- Job: separate a small curved circuit board from the motor coils on which it lies. Copper tracks on its underside face the coils.
- The board is a ring sector from radius 32 to 43.3 mm, 98° long and 1 mm thick.
- Coil ends form a nearly flat bed out to radius 39.6 mm.
- Three sensors send sleeved legs up through the board. The sleeves are 0.9 mm across, centred at radius 41.65 mm, and nothing may foul them.
- The legs end 1.8 mm above the coils, and need at least 0.4 mm beyond the board for solder.
- Leads cross the board's inner edge.
- The coils can reach 130 °C, at which the controller cuts the current. The motor runs on 24 V.
- 1,500 a year are needed.

With a 1 mm board and 0.4 mm for solder, the legs leave 0.4 mm for this part. PET film of 0.25 mm fits, lets the legs stand 0.55 mm proud, and bears the coils' heat.

The sheet is a flat ring sector. Its inner radius of 30 mm puts it 2 mm past the board's edge, under the leads that cross there. At 102° it also projects 2° beyond each end of the board. The outer radius stops at 41 mm: past the coils, but 0.2 mm short of the leg sleeves, so it needs no holes. Corners are rounded to 1 mm.

The outline is cut from flat film without a tool, which suits so few pieces.

CAD program (FreeCAD, mm):

```python
"""Board sheet."""

import FreeCAD as App
import Part
from FreeCAD import Vector

BOARD_SHEET_RADII, BOARD_SHEET_ARC, BOARD_SHEET_T = (30, 41), 102, 0.25
BOARD_ROUND = 1


def sector_plate(radii, arc, thickness):
    """A piece of a ring about +x, with rounded corners."""
    inner, outer = (
        Part.makeCircle(r, Vector(0, 0, 0), Vector(0, 0, 1), -arc / 2, arc / 2)
        for r in radii
    )
    start = Part.makeLine(inner.valueAt(inner.FirstParameter), outer.valueAt(outer.FirstParameter))
    end = Part.makeLine(outer.valueAt(outer.LastParameter), inner.valueAt(inner.LastParameter))
    plate = Part.Face(Part.Wire([outer, end, inner, start])).extrude(Vector(0, 0, thickness))
    # the four upright corner edges are the only ones as short as the thickness
    corners = [e for e in plate.Edges if abs(e.Length - thickness) < 1e-6]
    return plate.makeFillet(BOARD_ROUND, corners)


sheet = sector_plate(BOARD_SHEET_RADII, BOARD_SHEET_ARC, BOARD_SHEET_T)

result = sheet
Part.show(result)
```
